Holds a robot's tilting wrist body (Ø104, 70 high), which bends ±120° with a 70 mm wide nose. Datum: wrist centre; x forward, z along the bend axis.
- Collar at x -185: spigot Ø50, six M6 on Ø68, one 4 mm dowel.
- Drive shaft on x: bearing 19 x 6 at x -72 to -66; its cap Ø40 seats at x -60, four M3 on Ø30.
- Top face z 48: bearing Ø90 x 10 on the datum; gear cartridge Ø34 at x -100, flush flange Ø51 x 5, four M3 on Ø43.
- Bottom face z -54: reducer pilot Ø78, ten M4 on Ø86; gear cartridge Ø46 at x -150, four M3 on Ø53.
- Both faces: cover screws M4 at x -171, -112, -36, y ±44; one belt roller, M4, at (-52, 16.7) above and (-73, 12.9) below.
- Gears run in grease, renewed from outside.
- Zero gauge of the bend: a 4 mm pin enters the +y side at x 0, z 42, 5 deep.
- Peaks: 110 N m about z, 216 about x. 300 yearly.

The load is light, but the piece hangs at the end of the arm and holds two gear drives in line. A356, sand cast with the gap cored, gives low weight and thick metal where the seats are.

The fork is 106 mm wide at its top and bottom faces, and 108.4 mm at z 0, where the draft begins. The gap leaves an upper arm of 11.5 mm, enough for the 10 mm bearing, and a lower one of 17.5 mm for the reducer's pilot and threads. Beside the 90 mm bore 8 mm of wall remains, and 3.4 mm behind the gauge pin's hole.

The root between the arms is a blunt nose. It falls back from x -60 in the middle to x -92 at the sides, so the tilting body's own nose can swing to 120°.

A 50 mm bore from the rear takes the collar's spigot and becomes the gear room; the cartridges enter it from above and below. The bearing and reducer seats on the bend axis are bored in one set-up, because they carry one shaft line between them. Two M8 ports in the side let grease in and out.

The model, in FreeCAD:

```python
"""Wrist fork. J5 is the bend axis; J6, the tool's own turn, is driven through the upper cartridge."""

import math
import FreeCAD as App
import Part
from FreeCAD import Vector

PITCHES = {3: 0.5, 4: 0.7, 5: 0.8, 6: 1, 8: 1.25, 10: 1.5}  # metric coarse
TAP_DRILL = {3: 2.5, 4: 3.3, 5: 4.2, 6: 5, 8: 6.8, 10: 8.5}
SINK = {3: 6.5, 4: 8, 5: 10, 6: 11, 8: 15, 10: 18}  # counterbores
LEAD = 0.5  # lead-in chamfer of bores and spigots
PLAY = 0.04  # a spigot is this much under its bore
STOCK = 3  # left on the castings for machining
AXES = {"X": Vector(1, 0, 0), "Y": Vector(0, 1, 0), "Z": Vector(0, 0, 1)}


class Holes:
    """Like holes in one face, which looks along `side` and lies at `level`; spots are on the other two axes."""

    def __init__(self, side, level, spots, d, depth, kind="drill", sink=0, sink_depth=0, beyond=0):
        self.side = side
        self.level = level
        self.spots = spots
        self.d = d
        self.depth = depth
        self.kind = kind  # drill, ream or tap (both blind), or tap through
        self.sink = sink  # counterbore
        self.sink_depth = sink_depth
        self.beyond = beyond  # a port is drilled on by this much

    @property
    def out(self):
        return AXES[self.side[1]] * (1 if self.side[0] == "+" else -1)

    @property
    def points(self):
        k = "XYZ".index(self.side[1])
        return [Vector(*spot[:k], self.level, *spot[k:]) for spot in self.spots]

    @property
    def drilled(self):
        """A blind thread is drilled three pitches deeper."""
        return self.depth + 3 * PITCHES[self.d] + self.beyond

    def cylinders(self, d, depth):
        """Cylinders from the face into the piece."""
        return [Part.makeCylinder(d / 2, depth, p, self.out * -1) for p in self.points]


def polar(r, angle, centre=(0, 0)):
    return centre[0] + r * math.cos(math.radians(angle)), centre[1] + r * math.sin(math.radians(angle))


def ring(pcd, count, start=0, centre=(0, 0)):
    return [polar(pcd / 2, start + 360 * k / count, centre) for k in range(count)]


def grid(xs, ys):
    return [(x, y) for x in xs for y in ys]


def about(x, spots):
    return [(u + x, v) for u, v in spots]


class Reducer:
    """A reducer on its own bearing. z = 0 is the seat of its flange, and the output looks along +z."""

    def __init__(self, pcd, count, screw, pilot):
        self.pcd = pcd
        self.count = count
        self.screw = screw
        self.pilot = pilot

    def case_bolts(self, centre=(0, 0)):
        return ring(self.pcd, self.count, 180 / self.count, centre)


J5_GEAR = Reducer(86, 10, 4, 78)  # strain wave reducer, flat unit 25, 80 to 1, 50 N m
BELT_PITCH = 5
B698 = (8, 19, 6)
B6814 = (70, 90, 10)
GAUGE_PIN = 4
GAUGE_DEPTH = 5
FORK_BOLTS = ring(68, 6)
COLLAR_DOWEL = (4, 12)
FORK_DOWEL_AT = [polar(34, 30)]
FORK_BACK, FORK_R, FORK_CORNER = -185, 53, 16
FORK_TOP, FORK_UNDER, FORK_GAP = 48, -54, 36
FORK_ROOT = [(-92, 53), (-60, 22)]  # the root's nose falls back so that J5 turns 120 degrees
WRIST_TEETH, J5_WRIST_BELT, J6_WRIST_BELT = 20, 81, 61
J5_APEX, J6_APEX = [-(teeth - 1 - WRIST_TEETH) * BELT_PITCH / 2 for teeth in (J5_WRIST_BELT, J6_WRIST_BELT)]
BEVEL_ROOM_D, BEVEL_ROOM_END = 50, -86
CAP_D = 40
CAP_SPIGOT = 6
CAP_BOLTS = ring(30, 4, 45)
UPPER_IDLER, LOWER_IDLER = (-54, 16.7), (-75, 12.9)  # each takes up its belt's spare tooth
IDLER_THROW = 2
COVER_BOLTS = grid((-171, -112, -36), (-44, 44))


class Cartridge:
    """Bearing housing of a mitre gear's shaft; z = 0 is its end at the gear."""

    def __init__(self, body, flange, flange_t, pcd, screw, first=0):
        self.body = body
        self.flange = flange
        self.flange_t = flange_t
        self.pcd = pcd
        self.screw = screw
        self.first = first

    @property
    def bolts(self):
        return ring(self.pcd, 4, self.first)


J6_CARTRIDGE, J5_CARTRIDGE = Cartridge(34, 51, 5, 43, 3), Cartridge(46, 60, 6, 53, 3, 45)


def drill(shape, *patterns):
    """Cuts patterns of holes; a thread is drawn at its major diameter."""
    for holes in patterns:
        if holes.kind == "tap":
            shape = shape.cut(holes.cylinders(TAP_DRILL[holes.d], holes.drilled))
        shape = shape.cut(holes.cylinders(holes.d, holes.depth))
        if holes.sink_depth:
            shape = shape.cut(holes.cylinders(holes.sink, holes.sink_depth))
    return shape


def bore(shape, *seats):
    """Cuts machined seats, each with its lead-in."""
    for seat in seats:
        shape = shape.cut(seat.cylinders(seat.d, seat.depth))
        for p in seat.points:
            shape = shape.cut(Part.makeCone(seat.d / 2 + LEAD, seat.d / 2, LEAD, p, seat.out * -1))
    return shape


def face_off(shape, side, level, size=2000):
    """Takes the casting's stock off a face: all that stands beyond `level`, within a diameter."""
    plane = Holes(side, level, [(0, 0)], 0, 0)
    return shape.cut(Part.makeCylinder(size / 2, 20, plane.points[0], plane.out))


def fork_outline(z, inset=0, back=FORK_BACK):
    """The fork's outline at height z, seen along J5."""
    r = FORK_R - inset
    x = back + inset
    c = FORK_CORNER - inset
    m = c * (1 - math.sqrt(0.5))  # from the sides to the middle of a corner's arc
    return Part.Wire([
        Part.Arc(Vector(0, -r, z), Vector(r, 0, z), Vector(0, r, z)).toBSpline().toShape(),
        Part.LineSegment(Vector(0, r, z), Vector(x + c, r, z)).toShape(),
        Part.Arc(Vector(x + c, r, z), Vector(x + m, r - m, z), Vector(x, r - c, z)).toShape(),
        Part.LineSegment(Vector(x, r - c, z), Vector(x, c - r, z)).toShape(),
        Part.Arc(Vector(x, c - r, z), Vector(x + m, m - r, z), Vector(x + c, -r, z)).toShape(),
        Part.LineSegment(Vector(x + c, -r, z), Vector(0, -r, z)).toShape()])


def fork_body():
    upper, lower = [
        Part.makeLoft([fork_outline(0, -1.2, FORK_BACK - 2), fork_outline(height, 0.05, FORK_BACK - 2)], True, True)
        for height in (FORK_TOP + STOCK, FORK_UNDER - STOCK)]
    return upper.fuse(lower).removeSplitter()


def fork_gap():
    """The room between the fork's arms."""
    (x0, y0), (x1, y1) = FORK_ROOT
    side = [(x0 - 10, y0 + 10), (x1 + 2, y1 - 2)]
    points = [(70, y0 + 10), *side, *[(x, -y) for x, y in side[::-1]], (70, -y0 - 10)]
    half = FORK_GAP + 0.5
    profile = Part.makePolygon([Vector(x, y, -half) for x, y in points + points[:1]])
    gap = Part.Face(profile).extrude(Vector(0, 0, 2 * half))
    nose = [e for e in gap.Edges
            if abs(e.CenterOfMass.z) < 0.01
            and abs(e.CenterOfMass.x - (x1 + 2)) < 0.01
            and abs(abs(e.CenterOfMass.y) - (y1 - 2)) < 0.01]
    return gap.makeFillet(8, nose)


FORK_NOSE = FORK_ROOT[1][0]
FORK_SEATS = {
    "collar": Holes("-X", FORK_BACK, [(0, 0)], BEVEL_ROOM_D + PLAY, BEVEL_ROOM_END - FORK_BACK),
    "shaft bearing": Holes("+X", FORK_NOSE, [(0, 0)], B698[1], CAP_SPIGOT + B698[2]),
    "J6 flange": Holes("+Z", FORK_TOP, [(J6_APEX, 0)], J6_CARTRIDGE.flange + 1, J6_CARTRIDGE.flange_t),
    "J6 cartridge": Holes("+Z", FORK_TOP - J6_CARTRIDGE.flange_t, [(J6_APEX, 0)], J6_CARTRIDGE.body + PLAY, 32),
    "trunnion bearing": Holes("+Z", FORK_TOP, [(0, 0)], B6814[1], FORK_TOP - FORK_GAP),
    "J5 cartridge": Holes("-Z", FORK_UNDER, [(J5_APEX, 0)], J5_CARTRIDGE.body + PLAY, 48),
    "J5 case": Holes("-Z", FORK_UNDER, [(0, 0)], J5_GEAR.pilot + PLAY, -FORK_UNDER - FORK_GAP)}


def idler_screw(idler):
    return [(idler[0] + IDLER_THROW, idler[1])]


FORK_TAPS = {
    "collar": Holes("-X", FORK_BACK, FORK_BOLTS, 6, 12.5, "tap"),
    "cap": Holes("+X", FORK_NOSE, CAP_BOLTS, 3, 8, "tap"),
    "J6 cartridge": Holes("+Z", FORK_TOP - J6_CARTRIDGE.flange_t, about(J6_APEX, J6_CARTRIDGE.bolts), J6_CARTRIDGE.screw, 8, "tap"),
    "upper cover": Holes("+Z", FORK_TOP, COVER_BOLTS, 4, 7, "tap"),
    "upper idler": Holes("+Z", FORK_TOP, idler_screw(UPPER_IDLER), 4, FORK_TOP - FORK_GAP, "tap through"),
    "J5 cartridge": Holes("-Z", FORK_UNDER, about(J5_APEX, J5_CARTRIDGE.bolts), J5_CARTRIDGE.screw, 8, "tap"),
    "J5 case": Holes("-Z", FORK_UNDER, J5_GEAR.case_bolts(), J5_GEAR.screw, 10, "tap"),
    "lower cover": Holes("-Z", FORK_UNDER, COVER_BOLTS, 4, 10, "tap"),
    "lower idler": Holes("-Z", FORK_UNDER, idler_screw(LOWER_IDLER), 4, 10, "tap")}
FORK_THROAT = Holes("-X", BEVEL_ROOM_END, [(0, 0)], 15, FORK_NOSE - BEVEL_ROOM_END)
FORK_GREASE = Holes("+Y", FORK_R + 1.2, [(-122, 0), (-160, 0)], 8, 13, "tap", sink=SINK[8], sink_depth=2, beyond=15)  # in and out, spot-faced for the plugs' sealing rings
FORK_DOWEL = Holes("-X", FORK_BACK, FORK_DOWEL_AT, COLLAR_DOWEL[0], COLLAR_DOWEL[1] / 2 + 1, "ream")
FORK_GAUGE = Holes("+Y", FORK_R + 0.4, [(0, (FORK_TOP + FORK_GAP) / 2)], GAUGE_PIN, GAUGE_DEPTH, "ream")

fork = fork_body().cut(fork_gap())
fork = face_off(fork, "+Z", FORK_TOP)
fork = face_off(fork, "-Z", FORK_UNDER)
fork = face_off(fork, "-X", FORK_BACK)
fork = face_off(fork, "+X", FORK_NOSE, size=CAP_D + 2)
fork = bore(fork, *FORK_SEATS.values())
fork = drill(fork, FORK_THROAT, *FORK_TAPS.values(), FORK_GREASE, FORK_DOWEL, FORK_GAUGE)

result = fork.removeSplitter()
Part.show(result)
```
